- Holds a sprayer's agitation hose where it drops past the end of the tank, so that it cannot rub on the sheet edge of the tank's cradle.
- Datum: the upright outer face of a steel rail's lip. The lip is flat from 14.5 to 44 mm below the rail's top.
- The cradle's edge is 124 mm out from that face. The hose runs vertically, 201 mm out.
- The hose is 29 mm outside and sits in a bought rubber grommet, made for a 38 mm hole in 5 mm plate.
- Load: the full hose, 18 N, or 27 N on rough ground.
- Outdoors, with spray and mud. One per machine, 400 a year.

A flat tongue does this job; there is nothing to fold. The grommet settles the 5 mm thickness and the 38 mm hole. I make the tongue 64 mm wide with a round end, which leaves 13 mm of steel around the hole.

The hole's centre is 201 mm from the lip, so the hose's near side hangs about 62 mm clear of the cradle's edge. With 27 N at the end, bending at the weld is 27 × 201 / 267 mm³ = 20 MPa, so mild steel S235 is ample. The square end butts on the flat part of the lip and is welded there.

The blank is laser cut, tumbled to take off the sharp edges, and powder coated with the frame.

The part in CadQuery (millimetres):

```python
"""Hose guide.

The origin is the hole's centre, on the underside. Z is up, and X runs
towards the rail, whose lip face is at x = reach.
"""

import cadquery as cq

PLATE = 5
POST = 76.2
POST_X = 447.5
FRAME_X = POST_X + POST / 2
RAIL_WIDTH = 138
GROMMET_HOLE = 38
GUIDE = cq.Vector(-825, 300, 822)
GUIDE_W = 64

reach, r = -GUIDE.x - FRAME_X - RAIL_WIDTH, GUIDE_W / 2

# keeps the agitation hose off the edge of the tank's cradle
result = (
    cq.Workplane("XY")
    .moveTo(0, r)
    .lineTo(reach, r)
    .lineTo(reach, -r)
    .lineTo(0, -r)
    .threePointArc((-r, 0), (0, r))
    .close()
    .moveTo(0, 0)
    .circle(GROMMET_HOLE / 2)
    .extrude(PLATE)
)
```
